On top of a drone's antenna mast sits a satellite receiver under a plastic dome. Please design what holds them there.

The mast is a tube, 10 mm outside and 8 mm inside, and will be bonded in. Coaxial with it, the receiver is a round board 44 mm across and 1.6 mm thick with parts on its upper side, 24 g, bonded down flat. The dome is 54 mm outside with a 1.6 mm wall and an open mouth, and is bonded on too. A 3 mm cable runs from the board down the mast.

Loads are small: its own weight, wind and motor vibration. It must not disturb the satellite signal, and rain should run off the joint with the dome. One per aircraft makes 20 a year.

Plastic keeps metal away from the antenna, and 20 a year does not justify a mould, so I print it in PA12.

The mast enters a socket 10.2 mm wide and 12 mm deep, a little over one diameter, which gives the adhesive enough length for so light a head. A 7 mm hole carries on upward for the cable, and its edge is the shoulder that stops the mast.

From 16 mm at the foot the outside opens as a cone, then spreads to the dome's 54 mm. The flat top at 18 mm carries the board. Round it stands a lip 4 mm high and 1.6 mm thick. Inside, it leaves 47.2 mm for the 44 mm board; outside, it fits the dome's mouth with 0.2 mm of play all round. The dome covers the lip from outside, so rain runs down past the joint. A small chamfer on the lip starts the dome.

CAD program (CadQuery, mm):

```python
"""Antenna cup."""

import cadquery as cq

LEAD_IN = 0.3
MAST_D = 10
MAST_BORE = 7
CUP_DEPTH = 12
CUP_HEIGHT = 18
DOME_D = 54
DOME_WALL = 1.6
CUP_CONE = (16, 32)
CUP_LIP, PRINT_PLAY = 4, 0.2


def turned(*profile):
    """Revolves a half section of (radius, z) about z."""
    return cq.Workplane("XZ").polyline(profile).close().revolve(360, (0, 0), (0, 1))


r, lip = DOME_D / 2, DOME_D / 2 - DOME_WALL - PRINT_PLAY
cup = turned((0, 0), (CUP_CONE[0] / 2, 0), (CUP_CONE[1] / 2, CUP_DEPTH), (r - 2, CUP_DEPTH + 1), (r, CUP_DEPTH + 3), (r, CUP_HEIGHT), (lip, CUP_HEIGHT), (lip, CUP_HEIGHT + CUP_LIP),
             (lip - DOME_WALL, CUP_HEIGHT + CUP_LIP), (lip - DOME_WALL, CUP_HEIGHT), (0, CUP_HEIGHT))
cup = cup.faces(">Z").edges(cq.selectors.RadiusNthSelector(-1)).chamfer(2 * LEAD_IN)
cup = cup.faces("<Z").workplane(origin=(0, 0, 0)).cboreHole(MAST_BORE, MAST_D + PRINT_PLAY, CUP_DEPTH)
cup = cup.faces("<Z").edges(cq.selectors.RadiusNthSelector(0)).chamfer(LEAD_IN)

result = cup
```
